- Steadies the lower end of a hanging ball screw and carries the lift's bottom buffers.
- Datum: the mast's lower end face, centre of its middle port; y is forward.
- Mast: 120 × 40 mm, M8 threads at x = −40, 0 and 40; 10.1 mm locating seats, 6 mm deep, in the outer two.
- Screw axis: y = 45. Its bearing is 26 mm in diameter and 8 mm wide, with its top 1 mm below the datum. It must shift lengthwise as screw and mast grow.
- Buffers with 5 mm M4 studs stand upward at (±42, 58). Together they may take the lift's full 290 N.
- A slide passes at y = 68.
- The camera head rises to 120 mm below the datum, and 100 mm must stay free for a hand.
- Number needed: 60 a year.

Here the screw needs guidance but no thrust support. The bearing seat is bored to 26.02 mm, so the ring slides, and is 10.5 mm deep, which leaves 1.5 mm of float under the bearing. A 22 mm hole lets the screw's end through the floor.

That fixes the thickness at 12 mm: a 10.5 mm seat and a 1.5 mm rim that carries no load. With low screw heads below, the hand gap stays above 100 mm.

It is milled aluminium, anodised with its seats masked. The bearing seat and the two 9.98 mm holes for hollow dowels are cut in one set-up, since they align the screw to the mast. The front edge stops at y = 65, 3 mm from the slide.

Buffer load pulls the plate's front away from the mast, so the plate bends most across its three screw holes: 290 × 58 = 16,800 N·mm on (120 − 9 − 2 × 10) × 12²/6 = 2,180 mm³ is 7.7 MPa, which is little for aluminium. The buffers' M4 threads go right through.

CAD program (CadQuery, mm):

```python
"""Mast foot. Its underside is on z = 0, so the mast's end face is at z = 12; the mast's middle port is at y = 108, and y runs backward."""

import cadquery as cq

CLEAR = {3: 3.4, 4: 4.5, 5: 5.5, 6: 6.6, 8: 9}
LEAD_IN = 0.5
DOWEL_FIT = 0.02


def row(count, pitch, middle=0):
    return [middle + (k - (count - 1) / 2) * pitch for k in range(count)]


CELL = 40
GUIDE_15_HEIGHT = 28  # HGR15 with HGH15CA
SADDLE_T = 20
MAST_FACE = CELL + SADDLE_T + GUIDE_15_HEIGHT
MAST_Y = MAST_FACE + CELL / 2
MAST_W = 3 * CELL
MAST_Z = 1819
MAST_PORTS = [(x, MAST_Y) for x in row(3, CELL)]
SLEEVE_D = 10
SLEEVE_PORTS, MIDDLE_PORT = MAST_PORTS[::2], MAST_PORTS[1:2]
SCREW_Y = MAST_FACE - 25
MAST_FOOT_T = 12
MAST_FOOT_FRONT = 43
Z_BUFFERS = [(-42, 50), (42, 50)]
STEADY = (10, 26, 8)
STEADY_Z = MAST_Z - MAST_FOOT_T + 3
STEADY_FLOAT = 1.5  # under the lower bearing, as mast and screw differ in length and grow differently


def mast_plate(front, t):
    return (
        cq.Workplane("XY", origin=(0, front, 0))
        .box(MAST_W, MAST_FACE + CELL - front, t, centered=(True, False, False))
        .edges("|Z")
        .fillet(3)
    )


foot = (
    mast_plate(MAST_FOOT_FRONT, MAST_FOOT_T)
    .faces(">Z")
    .workplane(origin=(0, 0, MAST_FOOT_T))
    .pushPoints([(0, SCREW_Y)])
    .cboreHole(22, STEADY[1] + 0.02, MAST_Z - STEADY_Z + STEADY_FLOAT)  # the ring floats, so the screw can grow
    .pushPoints(MIDDLE_PORT)
    .hole(CLEAR[8])
    .pushPoints(SLEEVE_PORTS)
    .hole(SLEEVE_D - DOWEL_FIT)
    .pushPoints(Z_BUFFERS)
    .hole(4)  # threads at their major diameter
)

# lead-in of the steady's seat, the largest bore in the top face
foot = foot.faces(">Z").edges(cq.selectors.RadiusNthSelector(-1)).chamfer(LEAD_IN)

result = foot
```
